In a hand-set tilting joint, a stack of disc springs must press a friction washer against a moving tongue. The cheek between them is too stiff to bend. Design the piece that passes the force through the cheek.

Datum: the pivot's axis, at the back of the washer. The washer is 30 mm across, 1 mm thick, and will be bonded to your piece. The cheek's inner face lies 0.3 mm behind the datum, and the cheek is about 16 mm deep. Its end is round, R17 about the axis, and it carries on downward as a long link. We will cut its pocket to your outline, 0.05 mm larger all round.

The springs are 20 mm across with an 8.2 mm bore and push with 1,050 N. The pivot's ground shoulder is 7.97 mm in diameter and runs through everything. The joint turns through 120 degrees and drags on your piece with 3.3 N m, none of which may reach the springs. One per stand, 150 a year.

The piece has to slide along the pivot but not turn, so a plain disc won't do. It is a teardrop: R12.5 about the pivot, with a tail of R5 centred 14 mm below, where the link has metal to spare. The round part leaves 4.5 mm of wall inside the cheek's R17 end.

The tail pushes square to its sloping flank, on a line that passes √(14² − 7.5²) = 11.8 mm from the pivot. There the drag of 3.3 N m becomes 3.3 / 0.0118 = 280 N against the pocket's side, which is light for a 5 mm thick edge.

Brass C360 slides well in an aluminium pocket and machines cleanly. The outline is milled from plate, the bore reamed to 8.02 mm for a close running fit on the shoulder, and the piece then faced to 5 mm. That thickness guides it in the pocket and spreads the load from the springs' 20 mm rim to the washer.

CAD program (FreeCAD, mm):

```python
"""Tilt pad. Slides in the cheek and can't turn, so that the springs press the tongue and not the stiff cheek."""

import FreeCAD as App
import Part
from FreeCAD import Vector
from math import acos, atan2, cos, degrees, dist, radians, sin

PAD_T = 5
PIVOT = dict(tilt=(8, 30, 6, 9, 13, 3))
PRESS = 0.02


def polar(r, angle, about=(0, 0)):
    return Vector(about[0] + r * cos(radians(angle)), about[1] + r * sin(radians(angle)), 0)


def flank(r, far, small):
    """The angle between the line of centres of two circles and the normal of their common tangent."""
    return degrees(acos((r - small) / far))


def lever(r, at, small):
    """The outline round a circle on the origin and a smaller one."""
    way, lean = degrees(atan2(at[1], at[0])), flank(r, dist((0, 0), at), small)
    a, b, c, d = polar(r, way - lean), polar(small, way - lean, at), polar(small, way + lean, at), polar(r, way + lean)
    return Part.Wire([
        Part.LineSegment(a, b).toShape(),
        Part.Arc(b, polar(small, way, at), c).toShape(),
        Part.LineSegment(c, d).toShape(),
        Part.Arc(d, polar(r, way + 180), a).toShape(),
    ])


def tilt_pad_outline(play=0):
    return lever(12.5 + play, (0, -14), 5 + play)


thickness = PAD_T

piece = Part.Face(tilt_pad_outline()).extrude(Vector(0, 0, thickness))
bore = Part.makeCylinder((PIVOT["tilt"][0] + PRESS) / 2, thickness + 2, Vector(0, 0, -1))

result = piece.cut(bore)
Part.show(result)
```
